This is the last link of a robot's finger, the one that touches visitors, buttons and objects.

What it has to do:
- Turn about the last joint's axis (datum, along y; tip toward -z, palm side toward -x) from 0 to 110° toward the palm.
- Take its drive from an actuator 12 mm wide with a nose of 6.5 mm radius. The output is 12.4 mm long with a 5 mm square through hole, and gives 1.3 N m at most.
- End 37 mm from the axis.
- Carry a tactile pad on the palm side. The pad's flat back lies at x = -3 mm and starts at z = -13 mm; from there on it forms that half of the tip.
- Lead the pad's thin cable to the actuator.
- Have no edge that could scratch a hand, and keep 1 mm clear of neighbours 20.5 mm away.

A robot has ten, so 1,500 are needed a year.

People touch this link, so its outline is rounded: the side view tapers to end radii of 4.5 and 6.5 mm, the front view narrows toward the end, and the long edges are rounded. Sintered PA12, painted white, gives that shape together with the slot and the cable channel.

The taper cuts into the long edges' 4.5 mm rounding, which alone would leave the back's two edges nearly square from z = -30 mm almost to the end, where they could scratch a hand. So a second rounding, of 4 mm, follows the back's slope and runs round the end.

Plain cheeks would be square-edged round their upper ends, and the slot's upright edges sharper still. So each cheek ends in a rim of 8 mm radius, 0.5 mm inside the outline, rounded by 2 mm on the outside and 0.5 mm toward the slot. With 1 mm on the outside, an edge of about 120° would remain where the rim meets the long edges' rounding; 2 mm opens it to about 140°. The slot's floor is rounded by 1 mm where it meets the back and the palm side.

The upper end is a fork with a 12.9 mm slot around the actuator. Its floor slopes away toward the palm, so the link can bend past a right angle.

A steel key, 5 mm square, joins both cheeks to the output; its ways have 0.1 mm of room on each side for glue.

At peak torque the tip presses with 1.3 / 0.037 = 35 N. Behind the pad 11.5 mm of solid depth remains, so the stress there is only 35 × 24 / (19 × 11.5² / 6) = 2 MPa. The key's edges press harder: an 18 mm key bears on 2.55 mm of each cheek, with 3 × 650 / (5² × 2.55) = 31 MPa.

A 4 × 3 mm channel takes the pad's cable through to the fork.

The model, in CadQuery:

```python
"""Finger tip."""

import cadquery as cq

FINGER_W = 19
FINGER_R = 8.5
TIP = 37
SERVO_W = 12
KEY = 5
KEY_WAY = 0.1

ROOT = ((-FINGER_R, FINGER_R, FINGER_R - 0.1), (FINGER_R, FINGER_R, FINGER_R - 0.1))
LEAD_WAY = (-6, -2, -1.5, 1.5, -7, -16)
TIP_SIDE = (*ROOT, (FINGER_R, -18, 30), (4.5, -TIP, 4.5), (-7, -TIP, 6.5), (-FINGER_R, -18, 30))
PAD_ROOM = (-12, -3, -12, 12, -13, -50)


def outline(corners):
    """A face: corners are (u, v) or (u, v, radius)."""
    points = [cq.Vector(c[0], c[1], 0) for c in corners]
    face = cq.Face.makeFromWires(cq.Wire.makePolygon(points, close=True))
    for u, v, radius in (c for c in corners if len(c) > 2):
        spot = cq.Vector(u, v, 0)
        corner = min(face.Vertices(), key=lambda p: (p.Center() - spot).Length)
        face = face.fillet2D(radius, [corner])
    return face


def prism(plane, corners, start, end):
    """A body through corners on plane, from start to end along its normal."""
    base = cq.Workplane(plane).workplane(offset=start).plane
    solid = cq.Solid.extrudeLinear(outline(corners), cq.Vector(0, 0, end - start))
    return cq.Workplane(obj=solid.moved(base.location))


def block(x0, x1, y0, y1, z0, z1):
    return (
        cq.Workplane("XY")
        .box(abs(x1 - x0), abs(y1 - y0), abs(z1 - z0))
        .translate(((x0 + x1) / 2, (y0 + y1) / 2, (z0 + z1) / 2))
    )


def key_way(grow=0, half=12):
    return cq.Workplane("XY").box(KEY + 2 * grow, 2 * half, KEY + 2 * grow)


def cheek():
    """What the slot leaves standing on the side of -y: its rim is rounded, more on the outside than toward the slot."""
    gap, r = SERVO_W / 2 + 0.45, FINGER_R - 0.5
    return (
        cq.Workplane("XZ", origin=(0, -gap, 0))
        .center(0, (r - 30) / 2)
        .rect(2 * r, r + 30)
        .extrude(FINGER_W / 2 + 0.05 - gap)
        .edges("|Y")
        .fillet(r - 0.1)
        .faces("<Y")
        .edges()
        .fillet(2)
        .faces(">Y")
        .edges()
        .fillet(0.5)
    )


def slot():
    """The slot for the actuator that carries a phalanx."""
    edge, side = FINGER_R + 0.05, cheek()  # the floor is rounded where it meets back and palm side
    corners = (
        (12, 12),
        (12, -9),
        (edge, -9),
        (edge, -7.5, 1),
        (0, -7.5),
        (-edge, -7.5 - 0.375 * edge, 1),
        (-edge, -12),
        (-12, -12),
        (-12, 12),
    )
    return prism("XZ", corners, -12, 12).cut(side).cut(side.rotate((0, 0, 0), (0, 0, 1), 180))


def finger_blank(corners, round_by=3):
    """A finger's side view, with its long edges rounded."""
    half = FINGER_W / 2
    rounded = (
        cq.Workplane("XY", origin=(0, 0, -60))
        .rect(2 * (FINGER_R + 0.01), FINGER_W)
        .extrude(80)
        .edges("|Z")
        .fillet(round_by)
    )
    return prism("XZ", corners, -half, half).intersect(rounded)


def finger_tip():
    """The front view is cut off 0.05 outside the back's slope and rounded there, so that the rounding follows the taper."""
    front = ((11.95, 12), (8.5, -TIP - 0.5, 7.5), (-8.5, -TIP - 0.5, 7.5), (-11.95, 12))
    back = ((0.55, -56), (30, -56), (30, 20), (16.55, 20))
    return (
        prism("YZ", front, -12, 20)
        .cut(prism("XZ", back, -20, 20))
        .faces(">X")
        .edges("not >Z")  # all but the top edge
        .fillet(4)
        .intersect(finger_blank(TIP_SIDE, 4.5))
    )


result = (
    finger_tip()
    .cut(slot())
    .cut(key_way(KEY_WAY))
    .cut(block(*PAD_ROOM))
    .cut(block(*LEAD_WAY))
)
```
